This piece closes the back of a servo motor's frame, holds the rear bearing and carries the encoder. Datum: the frame's end face, z = 0, with +z into the motor.

- Frame: 55.2 mm bore, 60 mm cross with 39 mm lobes, M3 threads at (±16, 26.5) and each quarter turn. Four hold this piece; four take the cover's screws. Watertight joint.
- Bearing: 26 mm outside, 8 wide, front at z = 1.5. It takes 80 N radial, 158 N rearward and 38 N forward, without float.
- A spinning disc has a rim from radius 17.5 to 22.5 that reaches z = 0; inside it, the disc's face is at z = 5.5.
- Encoder base: rests at z = -6, centred on a 33 mm hub that ends at z = -8; three M2.5 screws at radius 19.8, at 30, 150 and 270°.
- A 13 mm encoder hub turns in the middle.
- Cover: gasket face at z = -4.5; on the squeezed gasket the cover's edge stands 0.8 mm off it, at z = -5.3; its bosses begin at radius 25.75.
- Yearly need: 100,000.

The encoder needs a bearing that can't move, so the seat is 26.02 mm for retaining compound. A 1.5 mm shoulder behind takes the 158 N, and a circlip groove in front backs the bond. The shoulder's 21 mm opening clears the encoder hub by 4 mm all round.

At this volume an A380 die casting pays, with spigot, seat and platform turned afterwards. The spigot is 4 mm long, with a groove for a 1 mm O-ring.

The disc shapes the front. A cored pocket with 4° of draft goes 1.5 mm below the frame's face, which leaves 1.5 mm to the spinning rim. The bearing hub stops 1 mm short of the disc's face.

Between pocket and platform the web is 4.5 mm thick, which gives the three M2.5 screws their thread. The platform is 51 mm across and stands 1.5 mm above the rim. It centres the cover by its bosses, within about 0.25 mm. Its full width reaches only 0.2 mm past the cover's edge: the squeezed gasket takes 0.8 mm of the height and the lead-in 0.5 mm.

The model, in FreeCAD:

```python
"""Rear bracket."""

import math
import FreeCAD as App
import Part
from FreeCAD import Vector

SQUARE = 60
LOBE, LOBE_R, SCALLOP_R = 39, 2.5, 4.5  # the section is a cross; its scallops let a key reach the screws that mount the motor by its front flange
FLANGE_T = 8
FRAME_L, RIM_T = 86, 4.5
SCREW_OUT, SCREW_ASIDE = 26.5, 16  # the screws in the corners of the lobes
CAST_OUT = 2
CAST_IN = 3
LEAD_IN = 0.5
M3_CLEAR = 3.4
Z_FRAME = -FLANGE_T
Z_BRACKET = Z_FRAME - FRAME_L
Z_REAR_BEARING = -92.5
REAR_BEARING = (10, 26, 8)  # 6000
CLIP_GROOVE_D = 27.2
CLIP_GROOVE_W = 1.3
REAR_BORE = 55.2
SPIGOT_L, SPIGOT_WALL, SPIGOT_PLAY = 4, 2.6, 0.03
GROOVE_W = 1.4
GROOVE_DEEP = 0.8
GROOVE_FROM = 1.2
HUB_WALL, CAST_R = 3, 0.8
PLATFORM_D, PLATFORM_H = 51, 1.5  # centres the encoder cover
REAR_HUB_D, REAR_HUB_FRONT, REAR_HUB_BACK, REAR_STOP_D = 33, 4.5, -8, 21  # front and back are along the axis from the frame's end face, the other two are diameters
BONDED_PLAY = 0.02
POST_AT = 19.8
POST_ANGLES = (30, 150, 270)


def tan(degrees):
    return math.tan(math.radians(degrees))


def turned(x, y, degrees):
    a = math.radians(degrees)
    return (x * math.cos(a) - y * math.sin(a), x * math.sin(a) + y * math.cos(a))


def four(x, y):
    return [tuple(round(v, 6) for v in turned(x, y, 90 * k)) for k in range(4)]


FRAME_SCREWS = four(SCREW_ASIDE, SCREW_OUT)
COVER_SCREWS = four(-SCREW_ASIDE, SCREW_OUT)
POSTS = [turned(POST_AT, 0, a) for a in POST_ANGLES]


def rounded_wire(corners):
    """A closed wire through (point, radius) corners; a radius of 0 leaves the corner sharp."""
    ends, arcs = [], []
    for i, (p, r) in enumerate(corners):
        if not r:
            ends.append((p, p))
            arcs.append(None)
            continue
        u = (corners[i - 1][0] - p).normalize()
        v = (corners[(i + 1) % len(corners)][0] - p).normalize()
        half = u.getAngle(v) / 2
        start, end = p + u * (r / math.tan(half)), p + v * (r / math.tan(half))
        middle = p + (u + v).normalize() * (r / math.sin(half) - r)
        ends.append((start, end))
        arcs.append(Part.Arc(start, middle, end).toShape())
    edges = []
    for i, arc in enumerate(arcs):
        if arc:
            edges.append(arc)
        edges.append(Part.LineSegment(ends[i][1], ends[(i + 1) % len(ends)][0]).toShape())
    return Part.Wire(edges)


def cross_outline(inset=0, z=0):
    """The section of the frame, or the room inside a wall of that thickness."""
    out, aside = SQUARE / 2 - inset, LOBE / 2 - inset
    corners = []
    for k in range(4):
        for x, y, r in ((out, -aside, LOBE_R - inset), (out, aside, LOBE_R - inset), (aside, aside, SCALLOP_R + inset)):
            corners.append((Vector(*turned(x, y, 90 * k), z), r))
    return rounded_wire(corners)


def lathe_section(points, rounds=()):
    """A half section of (radius, z) points, to revolve about z; the corners named in rounds get the casting radius."""
    return Part.Face(rounded_wire([(Vector(p[0], 0, p[1]), CAST_R if p in rounds else 0) for p in points]))


def spigot_side(bore, z, way):
    """The outside of a spigot with its O-ring groove and lead-in, from its root at z to its tip."""
    r, floor = (bore - SPIGOT_PLAY) / 2, bore / 2 - GROOVE_DEEP
    steps = [(r, 0), (r, GROOVE_FROM), (floor, GROOVE_FROM), (floor, GROOVE_FROM + GROOVE_W), (r, GROOVE_FROM + GROOVE_W), (r, SPIGOT_L - LEAD_IN), (r - LEAD_IN, SPIGOT_L)]
    return [(x, z + way * s) for x, s in steps]


def bracket_pocket():
    """The cored ring between the bracket's spigot and its hub."""
    rim, hub, floor = REAR_BORE / 2 - SPIGOT_WALL, REAR_BEARING[1] / 2 + HUB_WALL, -PLATFORM_H
    return [(rim, SPIGOT_L), (rim - (SPIGOT_L - floor) * tan(CAST_IN + 1), floor), (hub + (REAR_HUB_FRONT - floor) * tan(CAST_IN + 1), floor), (hub, REAR_HUB_FRONT)]


def hole(x, y, d):
    """A cutter that goes right through the bracket."""
    return Part.makeCylinder(d / 2, 40, Vector(x, y, -20))


seat, front, platform = (REAR_BEARING[1] + BONDED_PLAY) / 2, Z_REAR_BEARING - Z_BRACKET, -RIM_T - PLATFORM_H
floor, pocket, hub = front - REAR_BEARING[2], bracket_pocket(), REAR_HUB_D / 2

bracket = Part.makeLoft([cross_outline(), cross_outline(RIM_T * tan(CAST_OUT), -RIM_T)], True, True)
bracket = bracket.cut(Part.makeCylinder(PLATFORM_D / 2, 3 * RIM_T, Vector(0, 0, -1.5 * RIM_T)))
outline = [(PLATFORM_D / 2, 0), *spigot_side(REAR_BORE, 0, 1), *pocket, (seat + LEAD_IN, REAR_HUB_FRONT), (seat, REAR_HUB_FRONT - LEAD_IN),
           (seat, front + CLIP_GROOVE_W), (CLIP_GROOVE_D / 2, front + CLIP_GROOVE_W), (CLIP_GROOVE_D / 2, front), (seat, front), (seat, floor),
           (REAR_STOP_D / 2, floor), (REAR_STOP_D / 2, REAR_HUB_BACK), (hub - LEAD_IN, REAR_HUB_BACK), (hub, REAR_HUB_BACK + LEAD_IN), (hub, platform),
           (PLATFORM_D / 2 - LEAD_IN, platform), (PLATFORM_D / 2, platform + LEAD_IN)]
turning = lathe_section(outline, pocket[1:3]).revolve(Vector(0, 0, 0), Vector(0, 0, 1), 360)  # spigot, bearing hub and the encoder's platform
bracket = bracket.fuse(turning).removeSplitter()
holes = [hole(x, y, M3_CLEAR) for x, y in FRAME_SCREWS + COVER_SCREWS]
holes += [hole(x, y, 2.5) for x, y in POSTS]
bracket = bracket.cut(holes)

result = bracket
Part.show(result)
```
